- Carries one main wheel of a 9 kg model aircraft on the end of a flat spring leg.
- Datum: the leg's outer face. The leg is 5 mm thick, aluminium, with a 6.4 mm hole; there is room for a nut and spanner on its inner side.
- The wheel's middle is 16.5 mm outboard. Its nylon hub is 24 mm wide with a reamed 5 mm bore, and must turn freely.
- A stock collar, 5 mm wide with a 5 mm bore and an M3 set screw, keeps the wheel on.
- Load: 400 N upwards at the wheel's middle in a hard landing, without a permanent bend.
- Wet grass, grit, vibration.
- Two per aircraft, 300 a year.

The hub's bore limits the spindle to 5 mm, so strength has to come from the steel: 42CrMo4, hardened and zinc-plated. At the spindle's root, 400 N × 12.2 mm over a 4.88 mm diameter gives about 430 MPa. If the stud carried the whole moment at the leg's face alone, its M6 thread root would see about 620 MPa, still below the roughly 900 MPa this steel yields at.

I start from 10 mm hexagon bar, saw it and turn it from both ends. A 4.3 mm length of hexagon stays as the shoulder. It bears on the leg, takes a spanner, and stops 0.2 mm short of the hub.

The stud is 14 mm long, for the leg and a lock nut. The spindle has 0.12 mm play in the hub and ends 2.8 mm beyond the collar. Both ends are chamfered 0.6 mm.

The part in CadQuery (millimetres):

```python
"""Axle. About the wheel's middle: an M6 stud through the leg, a hexagon and the spindle."""

import math

import cadquery as cq

PLAY = 0.2
GEAR_KNEE = (237, -135)
GEAR_T = 5
WHEEL_Y = 256
HUB_W, AXLE_D, AXLE_PLAY, AXLE_FLATS, AXLE_CHAMFER, STUD_D, STUD_L = 24, 5, 0.12, 10, 0.6, 6, 14

leg = GEAR_KNEE[0] + GEAR_T / 2 - WHEEL_Y
plane = cq.Workplane("XY", origin=(0, 0, leg))

hexagon = plane.polygon(6, AXLE_FLATS / math.cos(math.pi / 6)).extrude(-leg - HUB_W / 2 - PLAY)
stud = plane.circle(STUD_D / 2).extrude(-STUD_L)
spindle = plane.circle((AXLE_D - AXLE_PLAY) / 2).extrude(HUB_W / 2 + 8 - leg)

result = hexagon.union(stud).union(spindle).edges("<Z or >Z").chamfer(AXLE_CHAMFER)
```
